A hollow shaft carries the motor's rotor in a small robot joint and drives the gear at one end, the brake at the other. Positions run rearward from the front face of the gear's wave generator.

- Wave generator: 0 to 5.5 mm, bore 12 with one flat 5.5 mm from the axis; thrust both ways.
- Lip seal for a 15 mm shaft: 6 to 9 mm.
- Ball bearings 15 × 24 × 5: from 10.2 and 33.9 mm; inner rings Ø17.9 outside.
- Rotor, bore 26, bonded on: 17.5 to 29.5 mm.
- Brake and encoder parts, bore 12 with two flats 11 mm apart: 38.9 to 46 mm. A spring pushes the last one rearward with 80 N.
- A slowly turning tube, Ø8, passes through the whole shaft.
- Free room ends 2.9 mm before the datum and at 48.4 mm.
- 0.64 N m at worst, when the brake grips; 3,950 rpm; grease at the front.
- 2,400 a year.

Torque hardly matters here: at the thinnest wall, 1 mm behind a flat, 0.64 N m gives about 4 MPa. Fits and wear decide the shaft.

It is turned from 420 stainless bar, which can be hardened where the seal's lip runs at 3.1 m/s, and the Ø15.01 journals are ground for a light press in the bearings. The front journal also serves the seal.

The bore is Ø9, 0.5 mm clear of the tube all round. The ends are Ø12.02, with one milled flat in front and two behind. A groove near each end takes a circlip: the front one holds the wave generator against its shoulder, the rear one takes the spring's 80 N.

The rotor's seat is Ø25.95, which leaves 0.05 mm for adhesive, and a Ø28.95 collar sets its place. Bearing shoulders are Ø17.5, just under the inner rings. The whole is 50.3 mm long and stays 0.5 mm inside its room at both ends.

The part in CadQuery (millimetres):

```python
"""Motor shaft 14. Z runs rearward; the wave generator's front face, from which the brief counts, lies at z = -13."""

import cadquery as cq

PRESS = 0.01  # on a journal's diameter
BOND = 0.05  # on the diameter of a bonded seat
LEAD_IN = 0.4
HUB_LIFT = 0.3  # of the brake hub's flange over the bearing plate
WAVE_WASHER = (0.7, 0.35)  # before the front bearing: working height, strip
WINDING_GAP = 1.2  # under the bearing plate
PLATE_LIP = 1.2  # before the rear bearing
RETAINER_ROOM = 1.6
BEARING_BOSS = 1  # the output bearing's seat for the flexspline
MAGNET_OVERHANG = 2

# Shaft ends, brake and encoders. Heights count from the bearing plate.
BORE = 9
TAIL = 12  # both ends of the motor shaft
FLAT = 5.5  # from the axis to the flats that drive wave generator and brake
BEARING = (6802, 15, 24, 5, 17.9)  # number, bore, outside, wide, inner ring's outside
CIRCLIP = (1, 11.5, 3.3, 1.8)  # DIN 471: thick, groove, lug, back
COLLAR = 0.9  # of the shaft beyond a circlip
STAR = (21, 13.5, 1.2, 13)  # tip radius, root radius, thick, radius of the flanks
CLUTCH = (25, 20.5, 1, 0.76)  # across its two friction faces, across the hub's sleeve, thickness of the hub's flange and of the washer
SPRING = (25, 21, 0.3, 3, 1.6)  # nested wave spring, right over the friction faces: outside, bore, strip, waves, working height
RING = (25, 0.6, 1)  # encoder rings: across; from the spring's seat on the motor ring to the circlip's; its pilot in the spring

star_seat = HUB_LIFT + CLUTCH[2]
star_top = star_seat + STAR[2]
spring_seat = star_top + CLUTCH[3]
ring_seat = spring_seat + SPRING[4]
clip_seat = ring_seat + RING[1]
shaft_end = round(clip_seat + CIRCLIP[0] + COLLAR, 1)
nose = CIRCLIP[0] + 0.1 + COLLAR + LEAD_IN  # of the shaft, before the wave generator

# Strain wave cup set
GEAR_WIDE = 6
CUP = 24.5  # from the flexspline's boss to the circular spline's back

# Frameless 48 V motor
STACK = 8
WINDING = 4  # beyond each end of the stack
MOTOR_BORE = 26

# Joint. Origin where the port's axis crosses the joint's; z to the cap, x to the port.
HOUSING_NOSE = 44.5  # to the housing's front edge
FRONT_RING = (4, 3, 1)  # wide, spigot, O-ring's cord
OUTPUT_BEARING = (64, 9, 57, 8, 5.8)  # crossed rollers: outside, wide, screw circle, screws, kN
WEB = 8.5

bearing_face = -HOUSING_NOSE + FRONT_RING[1]
bearing_seat = bearing_face + OUTPUT_BEARING[1]
web_front = bearing_seat + BEARING_BOSS + CUP
web_back = web_front + WEB
stator_seat = web_back + 1 + WINDING
stator_end = stator_seat + STACK
plate_under = stator_end + WINDING + WINDING_GAP
front_bearing = web_back - BEARING[3] + WAVE_WASHER[0]  # floats on its wave washer
rear_bearing = plate_under + PLATE_LIP  # is clamped, and takes the wave generator's thrust both ways
retainer_seat = rear_bearing + BEARING[3]
plate_top = retainer_seat + RETAINER_ROOM
tail_start = retainer_seat - 0.3  # inside the rear bearing, so that the brake hub stands on its inner ring


def section(*corners):
    """Half section of a round piece, from corners (r, z) or (r, z, chamfer)."""
    points = []
    for k, (r, z, *edge) in enumerate(corners):
        here = cq.Vector(r, z)
        if edge:
            points += [here + (cq.Vector(*corners[n % len(corners)][:2]) - here).normalized() * edge[0] for n in (k - 1, k + 1)]
        else:
            points.append(here)
    return cq.Workplane("XZ").polyline(points).close()


def motor_shaft_section():
    bore, tail, journal, shoulder = BORE / 2, TAIL / 2 + PRESS, (BEARING[1] + PRESS) / 2, BEARING[4] / 2 - 0.2
    groove, slot, seat = CIRCLIP[1] / 2, CIRCLIP[0] + 0.1, (MOTOR_BORE - BOND) / 2
    cam, magnets, clip = web_front - GEAR_WIDE, stator_seat - MAGNET_OVERHANG, plate_top + clip_seat - 0.1
    start, front, end = cam - nose, front_bearing + BEARING[3], plate_top + shaft_end
    return section((bore, start), (tail, start, LEAD_IN), (tail, cam - slot), (groove, cam - slot), (groove, cam), (tail, cam), (tail, web_front - 0.5),
                   (journal, web_front - 0.5, LEAD_IN), (journal, front), (shoulder, front), (shoulder, web_back + 1.5),
                   (seat + 1.5, web_back + 1.5), (seat + 1.5, magnets), (seat, magnets), (seat, stator_end + MAGNET_OVERHANG, LEAD_IN),
                   (shoulder, stator_end + MAGNET_OVERHANG), (shoulder, rear_bearing), (journal, rear_bearing), (journal, tail_start, 0.3),
                   (tail, tail_start), (tail, clip), (groove, clip), (groove, clip + slot), (tail, clip + slot), (tail, end, 0.3), (bore, end))


def make_motor_shaft():
    shaft = motor_shaft_section().revolve(360, (0, 0, 0), (0, 1, 0))
    front_flat = (
        cq.Workplane("XY", origin=(FLAT, 0, web_front - 0.5 - 2 * GEAR_WIDE))
        .box(TAIL, TAIL, 2 * GEAR_WIDE, centered=(False, True, False))
    )
    rear_flat = (
        cq.Workplane("XY", origin=(FLAT, 0, tail_start))
        .box(TAIL, TAIL, 2 * shaft_end, centered=(False, True, False))
    )
    return shaft.cut(front_flat).cut(rear_flat).cut(rear_flat.rotate((0, 0, 0), (0, 0, 1), 180))


result = make_motor_shaft()
```
